- Lower half of the clamp that holds a drone's motor mount on its arm, a carbon tube of 30 mm outside diameter.
- Distances run along the tube from the motor's axis. The mount's upper half covers the tube from 46 to 84 mm; at 46 mm the tube ends against the mount's solid body, which reaches 5.5 mm below the tube's axis.
- The upper half's parting face lies 0.4 mm above the tube's axis.
- Four M3 screws come down through the mount at 57 and 73 mm, 19.2 mm to each side of the tube's axis. They end 11 mm below that axis.
- The rotor lifts with up to 67 N on the motor's axis. Levered over the clamp's length, that presses the tube on this part's end nearest the motor with about 150 N.
- Outdoors, in rain and steady vibration. 120 a year.

The tube must be gripped round its lower half without being crushed at one spot, so the cap is a half sleeve bored to the tube's 30 mm. It is 37 mm long, which leaves 1 mm to the mount's body. Its parting face stays 0.4 mm below the axis: with the mount's 0.4 mm, a slit of 0.8 mm remains for the screws to close.

The crown is 2.5 mm thick. Sloping flanks run from it to lugs 46 mm across, and the M3 threads pass through the lugs with about 5 mm engaged. Nuts would be four more loose pieces on an arm.

Between slit and lugs the sides are cut back to a width of 34.4 mm over most of the length, which saves about 5 g at the far end of an arm.

6061-T6 is milled: the constant section first, standing, then the length, the waist and the threads. Anodising protects it in rain.

The model, in build123d:

```python
"""Clamp cap, drawn upside down, with its crown toward +z. The tube's axis is x, which starts 84 mm from the motor's axis and runs toward it."""

import math
from collections import namedtuple
from build123d import *

PITCH = {2.5: 0.45, 3: 0.5, 4: 0.7, 5: 0.8, 6: 1}
ARM_REACH = 398
ARM_D = 30
ARM_L = 340
FOOT_T = 12
SLEEVE_D, SLEEVE_W, SLEEVE_LUG, SLEEVE_GAP = 35, 46, 9, 0.8
WAIST_W, WAIST_H, WAIST_TO = 34.4, 5, -50  # between its lugs the clamp is cut back, and bares the screws
SLEEVE_FROM = -84
TUBE_END = FOOT_T + ARM_L - ARM_REACH
CLAMP_SCREWS = [(x, y) for x in (-73, -57) for y in (-19.2, 19.2)]
HIGH = (Align.CENTER, Align.CENTER, Align.MAX)
DOWN = (0, 0, -1)
RIGHT = (1, 0, 0)
LEFT = (-1, 0, 0)
Bore = namedtuple("Bore", "at out d depth kind", defaults=["drill"])


def sin(angle):
    return math.sin(math.radians(angle))


def cos(angle):
    return math.cos(math.radians(angle))


def facing(point, out, along=None):
    return Location(Plane(tuple(point), x_dir=along, z_dir=tuple(out)))


def cut(bores):
    """Sinks holes into the part that is being built. A blind thread is drilled three pitches deeper."""
    for bore in bores:
        with Locations(facing(bore.at, bore.out)):
            Cylinder(bore.d / 2, bore.depth, align=HIGH, mode=Mode.SUBTRACT)
            if bore.kind == "blind tap":
                Cylinder((bore.d - PITCH[bore.d]) / 2, bore.depth + 3 * PITCH[bore.d], align=HIGH, mode=Mode.SUBTRACT)


def sleeve_half():
    """Section of the arm's clamp above its slit."""
    radius, half = SLEEVE_D / 2, SLEEVE_W / 2
    lean = math.degrees(math.atan2(SLEEVE_LUG, half) + math.acos(radius / math.hypot(half, SLEEVE_LUG)))
    x, z = radius * cos(lean), radius * sin(lean)
    with BuildSketch(Plane.YZ) as sketch:
        with BuildLine():
            Polyline((-x, z), (-half, SLEEVE_LUG), (-half, SLEEVE_GAP / 2), (half, SLEEVE_GAP / 2), (half, SLEEVE_LUG), (x, z))
            ThreePointArc((x, z), (0, radius), (-x, z))
        make_face()
    return sketch.sketch


def waist():
    """What is cut from both sides of the clamp, between its lugs."""
    with BuildSketch() as sketch:
        with Locations(*[(WAIST_TO - 25, side * (WAIST_W / 2 + 8)) for side in (-1, 1)]):
            RectangleRounded(50, 16, 3.5)
    return sketch.sketch


CAP_L = TUBE_END - SLEEVE_FROM - 1
CAP_HOLES = [Bore((x - SLEEVE_FROM, y, WAIST_H), DOWN, 3, SLEEVE_LUG, "tap") for x, y in CLAMP_SCREWS]

with BuildPart() as part:
    extrude(sleeve_half(), amount=CAP_L, dir=RIGHT)
    extrude(Pos(-SLEEVE_FROM, 0, 0) * waist(), amount=WAIST_H, mode=Mode.SUBTRACT)
    cut([Bore((0, 0, 0), LEFT, ARM_D, CAP_L), *CAP_HOLES])

result = part.part
```
